- Sits on a servo motor's shaft and drives the first gear stage of a robot's base.
- Datum: the motor's flange face; distances run along the shaft away from the motor.
- Shaft: 22 mm in diameter, with its shoulder at 7 mm and its end at 45 mm; 6 × 6 × 22 key; M6 thread in the end, for a screw with a 27 mm washer.
- Mating wheel: 85 teeth, module 2, 20°, axis 120 mm away, teeth from 35 to 53 mm.
- The motor is lowered in with this part already fitted, through an 80 mm hole. The room ends at 56 mm.
- Peak torque 23 N m, reversing, up to 3000 rpm, in grease.
- Yearly need: 300.

The centre distance fixes 35 teeth, 74 mm over the tips, which passes the 80 mm hole with 3 mm all round.

Each tooth here meshes 85/35 = 2.4 times as often as one on the wheel, so this gear gets the harder skin: 16MnCr5, turned, broached and hobbed, then case-hardened. The bore is ground afterwards, since hardening moves it and it centres the teeth on the shaft.

The teeth run from 34 to 54 mm and overlap the wheel by 1 mm at each side. Because the shaft's shoulder is at 7 mm, a plain 42 mm hub carries the part up to it. A 30 mm pocket, 8.5 deep, in the far face takes the washer. Its floor lies 0.5 mm beyond the shaft's end, so the screw clamps the pinion against the shoulder and not the washer against the shaft. The key carries the torque.

CAD program (CadQuery, mm):

```python
"""J1 pinion. The motor's flange face lies at z = 298, and its shaft points down, toward -Z."""

import math
import cadquery as cq

LEAD_IN = 0.5
MODULE = 2
PINION_TEETH = 35
BACKLASH = 0.05
GEAR_FOOT = 245
GEAR_TOP = 263
LEDGE_TOP = 298

MOTOR_SHAFT, MOTOR_REACH = 22, 45
KEY = (6, 6, 22)  # DIN 6885
KEYWAY_DEPTH = 2.8
SHAFT_SHOULDER = 7


def polar(radius, angle):
    return radius * math.cos(math.radians(angle)), radius * math.sin(math.radians(angle))


def gear_outline(teeth, z):
    """Involute teeth of 20 degrees, the first on +X."""
    pitch = MODULE * teeth / 2
    base, root, tip = pitch * math.cos(math.radians(20)), pitch - 1.25 * MODULE, pitch + MODULE

    def half(radius):
        angle = math.acos(min(base / radius, 1))
        return math.degrees((math.pi * MODULE / 2 - BACKLASH) / (2 * pitch) + math.tan(math.radians(20)) - math.radians(20) - math.tan(angle) + angle)

    foot, step = max(base, root + 0.3 * MODULE), 360 / teeth
    middle = (foot + tip) / 2
    outline = cq.Workplane("XY", origin=(0, 0, z)).moveTo(*polar(foot, -half(foot)))
    for k in range(teeth):
        a = k * step
        outline = (
            outline
            .threePointArc(polar(middle, a - half(middle)), polar(tip, a - half(tip)))
            .lineTo(*polar(tip, a + half(tip)))
            .threePointArc(polar(middle, a + half(middle)), polar(foot, a + half(foot)))
            .threePointArc(polar(root, a + step / 2), polar(foot, a + step - half(foot)))
        )
    return outline.close()


HUB_ROOT = 1.5
PINION_TOP, PINION_FOOT, PINION_HUB = LEDGE_TOP - SHAFT_SHOULDER, GEAR_FOOT - 1, 42
PINION_POCKET = (30, LEDGE_TOP - MOTOR_REACH - 0.5 - PINION_FOOT)

gear = gear_outline(PINION_TEETH, PINION_FOOT).extrude(GEAR_TOP + 1 - PINION_FOOT)
hub = cq.Workplane("XY", origin=(0, 0, GEAR_TOP)).circle(PINION_HUB / 2).extrude(PINION_TOP - GEAR_TOP)
pocket = cq.Workplane("XY", origin=(0, 0, PINION_FOOT)).circle(PINION_POCKET[0] / 2).extrude(PINION_POCKET[1])
keyway = (
    cq.Workplane("XY", origin=(0, 0, PINION_FOOT + PINION_POCKET[1]))
    .box(MOTOR_SHAFT / 2 + KEYWAY_DEPTH, KEY[0], PINION_TOP - PINION_FOOT - PINION_POCKET[1], centered=(False, True, False))
)

pinion = (
    gear.union(hub)
    .edges(cq.selectors.NearestToPointSelector((0, 0, GEAR_TOP + 1)))
    .fillet(HUB_ROOT)
    .faces(">Z").workplane(origin=(0, 0, PINION_TOP))
    .hole(MOTOR_SHAFT)
    .faces(">Z").edges(cq.selectors.RadiusNthSelector(0))
    .chamfer(LEAD_IN)
    .cut(pocket)
    .cut(keyway)
)

result = pinion
```
